The scanning lidar of a hotel robot stands over an opening in a horizontal steel plate. Design what holds it.

Datum: the lidar's upright axis and the plate's underside. The lidar weighs 200 g, is 62 mm square, and has four M3 threads in its base on a 44 x 44 mm square. Its base must lie level, 24 mm above the datum. The opening is 80 mm wide, centred on the axis; it ends 34 mm behind the axis and is open to the front. The plate has M4 threads 50 mm left and right of the axis.

A technician must be able to lower the lidar with its holder and take both out forwards, reaching all screws from below. Indoor use, with jolts from thresholds. We build 600 robots a year.

Because everything must come out downwards, the holder bolts to the underside of the plate and reaches up through the opening. That makes a top hat: two feet under the plate, two legs and a raised top.

One strip of 2 mm mild steel does it, laser-cut, with four bends, then tumbled and zinc-plated. It needs no tool of its own. The top's upper face lies 24 mm above the feet's upper faces, which sets the lidar's height directly.

The legs are 74 mm apart over their outsides and so pass the 80 mm opening with 3 mm a side. Between them the hat is open below, and a driver reaches the four M3 screws through 3.4 mm holes. The feet reach out to 58 mm, with a 4.5 mm hole at 50 mm each. The strip is 62 mm wide, like the lidar, and so stays clear of the opening's rear edge.

The model, in FreeCAD:

```python
"""Lidar bracket. Its origin lies on the lidar's axis, level with the feet's lower faces: 2 mm below the plate's underside."""

import math
import FreeCAD as App
import Part
from FreeCAD import Vector

SHEET = 2
UPPER_Z = 226
LIDAR_Z = 250
LIDAR_W = 62
LIDAR_PITCH = 44
LIDAR_FEET = 100
CLEAR = {2.2: 2.6, 2.9: 3.4, 3: 3.4, 3.5: 4, 4: 4.5, 5: 5.5, 6: 6.6, 8: 9}
SIDES = (1, -1)


def both_sides(half):
    return [*half, *[(-p[0], *p[1:]) for p in half[::-1]]]


def outline(points, y):
    """A face at y with the right-angled corners (x, z, radius)."""
    corners = [Vector(p[0], y, p[1]) for p in points]
    edges, starts, ends = [], [], []
    for k, (corner, p) in enumerate(zip(corners, points)):
        r = p[2] if len(p) > 2 else 0
        back = (corners[k - 1] - corner).normalize()
        ahead = (corners[(k + 1) % len(corners)] - corner).normalize()
        starts.append(corner + back * r)
        ends.append(corner + ahead * r)
        if k:
            edges.append(Part.LineSegment(ends[k - 1], starts[k]).toShape())
        if r:
            middle = corner + (back + ahead) * (r * (1 - math.sqrt(0.5)))
            edges.append(Part.Arc(starts[k], middle, ends[k]).toShape())
    edges.append(Part.LineSegment(ends[-1], starts[0]).toShape())
    return Part.Face(Part.Wire(edges))


def hole(x, y, d):
    return Part.makeCylinder(d / 2, top + 2 * SHEET, Vector(x, y, -SHEET))


top, side, end = LIDAR_Z - UPPER_Z + SHEET / 2, LIDAR_W / 2 + 5, LIDAR_FEET / 2 + 8

# The strip's two skins, with bends of one thickness' radius
lower = both_sides([
    (end, 0),
    (side - SHEET / 2, 0, 2 * SHEET),
    (side - SHEET / 2, top - SHEET / 2, SHEET),
])
upper = both_sides([
    (end, SHEET),
    (side + SHEET / 2, SHEET, SHEET),
    (side + SHEET / 2, top + SHEET / 2, 2 * SHEET),
])
bracket = outline(lower + upper[::-1], -LIDAR_W / 2).extrude(Vector(0, LIDAR_W, 0))

holes = [hole(s * LIDAR_FEET / 2, 0, CLEAR[4]) for s in SIDES]
holes += [hole(s * LIDAR_PITCH / 2, t * LIDAR_PITCH / 2, CLEAR[3]) for s in SIDES for t in SIDES]

result = bracket.cut(holes)
Part.show(result)
```
